A short shaft joins the gear and the rotor of each quadcopter drive. Heights z are above the ground.

- Bearings: two bronze bushes, 2.04 mm bore, at z 17.5 to 20 and 26.6 to 29.1.
- Gear: plastic, 2.04 mm bore, to be pressed on from above with its underside at z 29.8; hub 3.4 high. Shaft and gear then go in from above.
- Rotor: pushed on from above, bore up to z 44.4. It must sit at one fixed angle and is held by a 1 mm cross screw at z 42.5.
- Below the lower bush, a standard E-clip (DIN 6799, size 1.5) must hold the shaft against 0.6 N of lift.
- Torque: 8.8 mN·m at up to 5,500 rpm.
- Blade strikes are frequent. A bent shaft is acceptable, a snapped one is not.
- 400,000 a year.

Torque hardly matters: 16 x 8.8 / (π x 2³) gives under 6 MPa in the full section. Blade strikes do, so the shaft is stainless 420, hardened for the bushes and then tempered tough, so that it bends first.

The gear needs a shoulder. A flange 3.2 mm across and 0.6 mm thick is upset by cold heading, which wastes no bar at this volume. It seats the gear above, and its underside keeps the shaft from dropping through the upper bush. With the clip in its 1.5 mm groove, the shaft floats about 0.3 mm endwise.

Above the flange, 3 mm are knurled to 2.1 mm, so the gear's 2.04 mm bore grips by 0.06 mm. The rest is ground to 2.0 mm.

From z 40 up, a flat 0.3 mm deep sets the rotor's angle and carries its torque. It also lines up the 1.2 mm cross hole, which the 1 mm screw passes freely. Both ends are chamfered 0.3 mm for assembly.

CAD program (build123d, mm):

```python
"""Rotor shaft."""

import math
from build123d import *

DRAFT = 1.0
RIB_DRAFT = 0.6
GEAR_Z = 29.8
SHAFT_D, SHAFT_BOTTOM, SHAFT_TOP, SHAFT_CHAMFER = 2, 16, 44.4, 0.3
KNURL_D, KNURL_TOP, FLANGE_D, FLANGE_Z = 2.1, 32.8, 3.2, 29.2  # the gear is pressed over the knurl, down onto the flange
CROSS_Z, CROSS_D, FLAT_X, FLAT_Z = 42.5, 1.2, -0.7, 40  # the flat lines the rotor up with the cross hole
CLIP_Z = 16.9
CLIP_W = 0.45
CLIP_GROOVE = 1.5


def outline(points, radius=0):
    """A polygon, its corners rounded."""
    with BuildSketch() as sketch:
        Polygon(*points, align=None)
        if radius:
            fillet(sketch.vertices(), radius)
    return sketch.sketch


def drafted(sketch, z0, z1, angle=DRAFT):
    """The sketch raised from z0 to z1, up or down, its walls leaning in by the draft angle."""
    way = Vector(0, 0, math.copysign(1, z1 - z0))
    solid = Solid.extrude(sketch.face().moved(Pos(0, 0, z0)), way * abs(z1 - z0))
    walls = [f for f in solid.faces() if abs(f.normal_at().Z) < 0.5]
    return solid.draft(walls, Plane((0, 0, z0), z_dir=way), angle) if angle else solid


def rib(x0, x1, y0, y1, root, tip, angle=RIB_DRAFT):
    """A rib or block along z, true to size at its tip and wider at its root."""
    return drafted(outline([(x0, y0), (x1, y0), (x1, y1), (x0, y1)]), tip, root, -angle)


def shaft_profile(d):
    """The shaft's half section, with journals d across."""
    radius, end, knurl, flange = d / 2, SHAFT_D / 2 - SHAFT_CHAMFER, KNURL_D / 2, FLANGE_D / 2
    corners = [(0, SHAFT_BOTTOM), (end, SHAFT_BOTTOM), (radius, SHAFT_BOTTOM + radius - end), (radius, FLANGE_Z), (flange, FLANGE_Z), (flange, GEAR_Z),
               (knurl, GEAR_Z), (knurl, KNURL_TOP), (radius, KNURL_TOP), (radius, SHAFT_TOP - radius + end), (end, SHAFT_TOP), (0, SHAFT_TOP)]
    return list(dict.fromkeys(corners))


with BuildPart() as shaft:
    with BuildSketch(Plane.XZ):
        Polygon(*shaft_profile(SHAFT_D), align=None)
    revolve(axis=Axis.Z)
    with BuildSketch(Plane.XY.offset(CLIP_Z)):
        Circle(SHAFT_D)
        Circle(CLIP_GROOVE / 2, mode=Mode.SUBTRACT)
    extrude(amount=CLIP_W, mode=Mode.SUBTRACT)
    add(rib(-SHAFT_D, FLAT_X, -SHAFT_D, SHAFT_D, SHAFT_TOP + 1, FLAT_Z, 0), mode=Mode.SUBTRACT)
    with Locations(Location((0, 0, CROSS_Z), (0, 90, 0))):
        Hole(CROSS_D / 2)

result = shaft.part
```
